Three cams in a tool changer are swung out and back by one part riding on the piston's screw. Please design that part.

Datum: top of the screw's head with the piston up, on the axis, mm. The screw's shank is 4.98 across; the rod's end lies at z = 10.0. Screw and rod move down 5.2 to release. All runs in a 17 mm bore, greased.

The cams stand at 0°, 120° and 240°, 4.2 thick with 0.2 chamfers, on pivots at radius 11.8, z = 1.45. Each tail has a knee of radius 2.5 and a nose of radius 0.8, with a ramp on top. Centres (radius, z):

- Cam out: knee (8.2, 3.0), nose (6.6, 6.3).
- Cam in: knee (9.1, -1.35), nose (5.4, -1.65).

Rising must push the knees up with 180 N each; falling must push the ramps down. The cams stall at heights up to 0.08 apart, yet must share the load. 500 a year.

A spool does both jobs: a flange below the tails lifts them, a collar above presses them down.

The flange is 14 mm across and 3.0 mm thick, with three flat 45° wedges that start 4.5 mm from the axis. Flats give each knee a line to bear on: 180 / cos 45° = 255 N over 3.8 mm at 2.5 mm radius is about 1.0 GPa. That calls for a hard surface, so the spool is turned from 16MnCr5, its wedges milled, then case-hardened and ground.

The 5.6 mm bore lets it shift 0.3 mm to each side on the shank until the three wedges bear alike. At 9.9 mm long it keeps 0.1 mm of end play, so the screw can't clamp it.

The collar is 15.6 mm across and starts at 7.1 mm, just above the noses of cams that are out. Its rim has a 1.5 mm radius to slide on the ramps. The waist, 7.2 mm across, clears the noses.

The part in CadQuery (millimetres):

```python
"""Driver, flange down.

Z = 0 is its lower end, 0.05 above the brief's datum when it floats midway in its end play.
HEAD_Z, PIVOT_Z and DRIVER_Z count from a level 5.55 below that datum.
"""

from math import cos, radians, sin, tan
import cadquery as cq

EDGE = 0.3  # edge breaks and lead-ins
CAM_ANGLES = (0, 120, 240)
CAM_LEAN = 67
PIVOT_R = 11.8
PIVOT_Z = 7
CAM_EDGE = 0.2
KNEE_AT = (-2.8, -2.7)
KNEE_R = 2.5
HEAD_Z = 4.2
HEAD_T = 1.35
SHANK_D = 5
DRIVER_L, DRIVER_FLOAT, DRIVER_END_PLAY = 9.9, 0.3, 0.1
FLANGE_D, WEDGE_ANGLE, WEDGE_TOP_R, WEDGE_PLAY = 14, 45, 4.5, 0.1
NECK_D, NECK_R = 7.2, 0.8
COLLAR_D, COLLAR_AT, COLLAR_RIM_R = 15.6, 7.1, 1.5
DRIVER_Z = HEAD_Z + HEAD_T + DRIVER_END_PLAY / 2  # midway between the screw's head and the rod's end


def polar(r, angle):
    return r * cos(radians(angle)), r * sin(radians(angle))


lean_x, lean_y = polar(1, -CAM_LEAN)
KNEE_OUT = PIVOT_R + KNEE_AT[0] * lean_x - KNEE_AT[1] * lean_y
KNEE_UP = PIVOT_Z - DRIVER_Z + KNEE_AT[0] * lean_y + KNEE_AT[1] * lean_x
FLANGE_T = KNEE_UP - WEDGE_PLAY - KNEE_R / cos(radians(WEDGE_ANGLE)) + (KNEE_OUT - WEDGE_TOP_R) * tan(radians(WEDGE_ANGLE))
DRIVER_BORE_R = SHANK_D / 2 + DRIVER_FLOAT

driver = (
    cq.Workplane("XZ")
    # Flange
    .moveTo(FLANGE_D / 2 - CAM_EDGE, 0)
    .lineTo(FLANGE_D / 2, CAM_EDGE)
    .lineTo(FLANGE_D / 2, FLANGE_T)
    # Neck
    .lineTo(NECK_D / 2 + NECK_R, FLANGE_T)
    .tangentArcPoint((NECK_D / 2, FLANGE_T + NECK_R), relative=False)
    .lineTo(NECK_D / 2, COLLAR_AT - NECK_R)
    .tangentArcPoint((NECK_D / 2 + NECK_R, COLLAR_AT), relative=False)
    # Collar
    .lineTo(COLLAR_D / 2 - COLLAR_RIM_R, COLLAR_AT)
    .tangentArcPoint((COLLAR_D / 2, COLLAR_AT + COLLAR_RIM_R), relative=False)
    .lineTo(COLLAR_D / 2, DRIVER_L - EDGE)
    .lineTo(COLLAR_D / 2 - EDGE, DRIVER_L)
    # Bore
    .lineTo(DRIVER_BORE_R + EDGE, DRIVER_L)
    .lineTo(DRIVER_BORE_R, DRIVER_L - EDGE)
    .lineTo(DRIVER_BORE_R, EDGE)
    .lineTo(DRIVER_BORE_R + EDGE, 0)
    .close()
    .revolve(360, (0, 0, 0), (0, 1, 0))
)

# Three wedges on the flange
toe_x, toe_y = polar(FLANGE_D / 2, -WEDGE_ANGLE)
bevel = (
    cq.Workplane("XZ")
    .polyline([
        (WEDGE_TOP_R, FLANGE_T),
        (WEDGE_TOP_R + toe_x, FLANGE_T + toe_y),
        (WEDGE_TOP_R + toe_x, FLANGE_T),
    ])
    .close()
    .extrude(FLANGE_D / 2, both=True)
)
for angle in CAM_ANGLES:
    driver = driver.cut(bevel.rotate((0, 0, 0), (0, 0, 1), angle))

result = driver
```
